The thumb of our prosthetic hand is a metal drive tube with a plastic nose. It needs a gripping skin that a workshop can change.

Datum: the thumb's flexion axis; heights along the thumb, front is the gripping side.

- The tube is 11.6 mm wide and ends at 52.5. Its back is round, 13.8 behind the axis; its front lies 0.9 behind.
- Ledges stand out to 6.9 either side of the middle, from 21 to 35.
- The nose, centred 8 behind the axis, starts with a flange of 11.4 mm diameter on the tube's end, then narrows from 8.4 mm diameter at 53.4 to 4.8 at 62 and 1.8 at 67.
- A 1.7 mm lead runs up one side of the tube to about 20.
- A soft heel cap ends at 11.5, 19 mm wide, and covers the back from 15 to 2 behind. The skin carries on from there and also closes the front, out to 5 in front.

It pinches 0.5 kg, wet or dry, and takes 50 N at the tip. It touches skin. 300 a year.

Grip, skin contact and a change without tools all suit silicone, moulded over a mandrel and stretched on. The bore is 2.5% smaller than the tube and nose, so the sleeve holds by its own tension.

It starts with the heel cap's width and back, narrows to 17.4 mm at a waist, and ends at 70 mm, 3 mm past the nose. A small object thus has firm support nearly to the point. At the middle of the pad, about 57 mm up, nearly 5 mm of silicone lies over the nose and wraps round what is held.

Eleven grooves cross the pad, 0.6 mm deep and 1.75 mm apart. They let water out from under a wet object. A flat on the back forms the nail.

Inside, the bore widens for the ledges, and a pocket on one side leaves room for the lead, so the stretched skin doesn't press on it. Both flanks are closed. A blind hole there, even 1 mm across, would hold nothing and gather dirt on a part that touches skin. On the lead's side, one at 20.5 that reached in to 7.2 from the middle would leave only 0.3 mm of silicone over the pocket.

The part in FreeCAD (millimetres):

```python
"""Thumb sleeve."""

import math
import FreeCAD as App
import Part
from FreeCAD import Vector

MODULE = 0.5
TEETH = 20
WORM_PITCH_D = 6
CENTRES = (MODULE * TEETH + WORM_PITCH_D) / 2
TUBE_R = 5.8
TUBE_END = 52.5
KEEL_Y = -0.9
KEEL_HALF = 1.8
FACET_Y = -2.1
LID_FLANGE_D, LID_TOP = 11.4, 53.4  # the flange on the tube's end
THUMB_CORE_END = 67
POST_X = (6.9, 8.3)
LEDGE_X, LEDGE_Y, LEDGE_T, LEDGE_Z = POST_X[0], -9, 0.6, (21, 35)
THUMB = [(11.5, 9.5, -15, 5, 3.8, 2.2, -0.5), (17, 9.35, -15, 4, 3.7, 2, -1), (24.5, 8.7, -15.3, 0.6, 3.6, 1.7, -3.2),
         (33, 8.7, -15.9, 0, 3.3, 1.6, -4.9), (39, 9.2, -16.6, 0, 3.1, 1.6, -5.8), (44, 9.6, -17.2, 0, 3, 1.7, -6.4),
         (51, 9.6, -15.6, 0.4, 2.8, 2.4, -6.6), (57, 8.8, -14, 0.3, 2.5, 2.8, -6.6), (62.5, 7.3, -11.8, -1.4, 2.1, 3, -6.6),
         (66, 5.8, -10.5, -3.2, 2, 2.8, -6.8), (68.7, 3.8, -9.5, -5.3, 2, 2.5, -7.4), (70, 1.5, -8.7, -7.3, 2, 2.2, -8)]  # its widest line is a crease
STRETCH = 0.025
THUMB_RIBS, THUMB_RIB_Z, THUMB_RIB_PITCH, THUMB_RIB_DEPTH = 11, 48.5, 1.75, 0.6


def side(x):
    """The plane at x, drawn in (y, z)."""
    return App.Placement(Vector(x, 0, 0), App.Rotation(Vector(1, 1, 1), 120))


def front(y):
    """The plane at y, drawn in (x, z)."""
    return App.Placement(Vector(0, y, 0), App.Rotation(Vector(1, 0, 0), 90))


def level(z):
    return App.Placement(Vector(0, 0, z), App.Rotation())


def line(a, b):
    return Part.LineSegment(a, b).toShape()


def arc(a, b, c):
    return Part.Arc(a, b, c).toShape()


def rounded(before, p, after, radius):
    """Start, middle and end of the arc that rounds the corner p."""
    a, b = (before - p).normalize(), (after - p).normalize()
    half = math.acos(a.dot(b)) / 2
    reach = radius / math.tan(half)
    return p + a * reach, p + (a + b).normalize() * (radius * (1 / math.sin(half) - 1)), p + b * reach


def outline(plane, corners):
    """A face on that plane: a polygon of corners (u, v), or (u, v, radius) where they are rounded."""
    points = [plane.multVec(Vector(c[0], c[1], 0)) for c in corners]
    ends = []
    for before, p, after, corner in zip(points[-1:] + points, points, points[1:] + points, corners):
        if len(corner) < 3 or not corner[2]:
            ends.append((p, None, p))
        else:
            ends.append(rounded(before, p, after, corner[2]))
    edges = []
    for (start, middle, end), following in zip(ends, ends[1:] + ends):
        if middle is not None:
            edges.append(arc(start, middle, end))
        edges.append(line(end, following[0]))
    return Part.Face(Part.Wire(edges))


def both_sides(corners):
    return [*corners, *[(-c[0], *c[1:]) for c in reversed(corners)]]


def running(steps):
    """Running totals of the steps, from 0."""
    run = [0]
    for step in steps:
        run.append(run[-1] + step)
    return run


def place_in(run, s):
    """How many values of the rising list run are not above s."""
    return sum(1 for r in run if r <= s)


def even(rows, count):
    """Rows at even steps, on curves that pass through the given ones and never overshoot them."""
    steps = [math.hypot(b[0] - a[0], max(abs(v - u) for u, v in zip(a[1:4], b[1:4]))) for a, b in zip(rows, rows[1:])]
    rates = [[(v - u) / h for u, v in zip(a, b)] for a, b, h in zip(rows, rows[1:], steps)]
    slopes = [rates[0], *([2 * p * q / (p + q) if p * q > 0 else 0 for p, q in zip(a, b)] for a, b in zip(rates, rates[1:])), rates[-1]]
    run, out = running(steps), []
    for i in range(count):
        s = i * run[-1] / (count - 1)
        k = min(place_in(run, s), len(steps)) - 1
        t, h = (s - run[k]) / steps[k], steps[k]
        out.append([(1 + 2 * t) * (1 - t) ** 2 * a + t * (1 - t) ** 2 * h * p + t * t * (3 - 2 * t) * b + t * t * (t - 1) * h * q
                    for a, b, p, q in zip(rows[k], rows[k + 1], slopes[k], slopes[k + 1])])
    return out


def between(rows, z, column):
    k = min(max(place_in([r[0] for r in rows], z), 1), len(rows) - 1)
    a, b = rows[k - 1], rows[k]
    return a[column] + (b[column] - a[column]) * (z - a[0]) / (b[0] - a[0])


def ring_through(points):
    curve = Part.BSplineCurve()
    curve.interpolate(Points=[Vector(*p) for p in points], PeriodicFlag=True,
                      Parameters=[float(k) for k in range(len(points) + 1)])
    return Part.Wire([curve.toShape()])


def section(z, x0, x1, y0, y1, n0, n1, mid, count=28):
    """A rounded section at z, as full as n0 toward y0 and as n1 toward y1."""
    fine = []
    for k in range(721):
        c, s = math.cos(k * math.pi / 360), math.sin(k * math.pi / 360)
        n, y = (n1, y1) if c > 0 else (n0, y0)
        fine.append(((x0 + x1) / 2 + (x1 - x0) / 2 * math.copysign(abs(s) ** (2 / n), s), mid + (y - mid) * abs(c) ** (2 / n)))
    run = [(s, *p) for s, p in zip(running(map(math.dist, fine, fine[1:])), fine)]
    spots = [run[-1][0] * ((k + 2) % count) / count for k in range(count)]
    return ring_through([(between(run, s, 1), between(run, s, 2), z) for s in spots])


def body(rows, count=24):
    """A smooth solid along Z through rows, symmetric about X = 0."""
    return Part.makeLoft([section(r[0], -r[1], *r[1:]) for r in even(rows, count)], True, False, False, 8)


def tube_section(z, tight=0):
    """The housing's tube: a round back, flat sides and three facets on the palm side."""
    right, left = Vector(TUBE_R, -CENTRES, z), Vector(-TUBE_R, -CENTRES, z)
    keel_right, keel_left = Vector(KEEL_HALF, KEEL_Y, z), Vector(-KEEL_HALF, KEEL_Y, z)
    a = rounded(right, Vector(TUBE_R, FACET_Y, z), keel_right, 1.8)
    b = rounded(keel_left, Vector(-TUBE_R, FACET_Y, z), left, 1.8)
    face = Part.Face(Part.Wire([
        arc(left, Vector(0, -CENTRES - TUBE_R, z), right),
        line(right, a[0]), arc(*a), line(a[2], keel_right),
        line(keel_right, keel_left),
        line(keel_left, b[0]), arc(*b), line(b[2], left)]))
    return face.makeOffset2D(-tight) if tight else face


def ledge_section(z):
    """A ledge on each flank, whose back runs into the tube's round on a tangent."""
    drop = -CENTRES - LEDGE_Y + LEDGE_T
    turn = math.atan2(drop, LEDGE_X) + math.acos(TUBE_R / math.hypot(drop, LEDGE_X))
    return outline(level(z), both_sides([(TUBE_R * math.cos(turn), -CENTRES - TUBE_R * math.sin(turn)), (LEDGE_X, LEDGE_Y - LEDGE_T), (LEDGE_X, LEDGE_Y),
                                         (TUBE_R, LEDGE_Y), (TUBE_R, -CENTRES)]))


def lid_profile():
    """Corners (radius, z) of the flange on the tube's end, and on along the thumb's nose."""
    flange = LID_FLANGE_D / 2
    return [(flange, TUBE_END), (flange, LID_TOP - 0.4), (flange - 0.4, LID_TOP),
            (4.2, LID_TOP), (2.4, THUMB_CORE_END - 5), (0.9, THUMB_CORE_END)]


def lead_room(z):
    """Room under the sleeve for the lead beside the tube, from z up to 23."""
    return outline(front(-1), [(-3, z), (-7.6, z), (-7.6, 16), (-6.4, 23), (-3, 23)])


def thumb_skin():
    cuts = [outline(side(-11), [(-17, 53), (-13.3, 55.8, 1), (-8.3, 71), (-17, 71)])]  # nail
    for k in range(THUMB_RIBS):
        z = THUMB_RIB_Z + k * THUMB_RIB_PITCH
        y = between(THUMB, z, 3) - THUMB_RIB_DEPTH
        cuts.append(outline(side(-11), [(y, z - 0.3, 0.25), (y + 2, z - 0.7), (y + 2, z + 0.7), (y, z + 0.3, 0.25)]))
    skin = body(THUMB, 32)
    for face in cuts:
        skin = skin.cut(face.extrude(Vector(22, 0, 0)))
    return skin


def thumb_room():
    start = THUMB[0][0] - 1
    profile = outline(front(-CENTRES), [(0, TUBE_END), *[(r * (1 - STRETCH), z) for r, z in lid_profile()], (0, THUMB_CORE_END)])
    core = profile.revolve(Vector(0, -CENTRES, 0), Vector(0, 0, 1), 360)
    tube = tube_section(start, STRETCH * TUBE_R).extrude(Vector(0, 0, TUBE_END - start))
    ledges = ledge_section(start).extrude(Vector(0, 0, LEDGE_Z[1] - start))
    lead = lead_room(start).extrude(Vector(0, -3, 0))
    return tube.fuse(ledges).fuse(core).fuse(lead).removeSplitter()


skin = thumb_skin()
room = thumb_room()

result = skin.cut(room)
Part.show(result)
```
